When the bottom hatch of a litter robot comes off, its battery must not fall on the fitter. Two of these, one on each side, keep it up until they are deliberately released.

- Each is held by an M4 button-head screw in the flat underside of the base plate, 78 mm from the battery's middle.
- The battery's opening ends 67 mm from the middle and the battery itself at 66. Its lower edge is rounded by 4 mm.
- Load on each: 45 N downward, from the pack's weight and a foam pad above it.
- Released, it must leave the opening free without being taken off.
- The 2 mm hatch lies on the same face and has a 32 × 16 mm round-ended window for it, 24 mm of which lies inward of the screw's centre.
- 400 a year.

A turning tab is enough: slacken its screw, swing it aside, and the pack comes down. It is laser-cut from 2 mm DC01, the hatch's own thickness, so both lie level. Tumbling takes off the edges that fingers meet, and zinc protects it.

The shape is a round-ended strip 30 × 14 with a 4.5 hole at one end's centre. Its tip reaches 23 from the screw, 11 under the battery. Turned a quarter, its side is only 7 from the screw, which leaves the opening 4 clear.

The rounded pack bears from 16 out, so the bending moment is about 45 × 16 = 720 N mm. Across the hole 9.5 mm of width remains, with a section modulus of 6.3 mm³. That gives 114 MPa, below the 140 at which soft DC01 may start to yield. The window leaves 1 mm all round, so with the hatch on, the tab can't turn.

The model, in OpenSCAD:

```openscad
// Battery tab. Holds the pack while the hatch is off; slackened, it turns aside about its screw at the origin.

$fn = 96;

TAB_W = 14;
TAB_REACH = 16;
COVER_T = 2;
CLEAR = 4.5;  // M4, ISO 273, medium

linear_extrude(COVER_T)
    difference() {
        hull()
            for (x = [-TAB_REACH, 0])
                translate([x, 0])
                    circle(d = TAB_W);
        circle(d = CLEAR);
    }
```
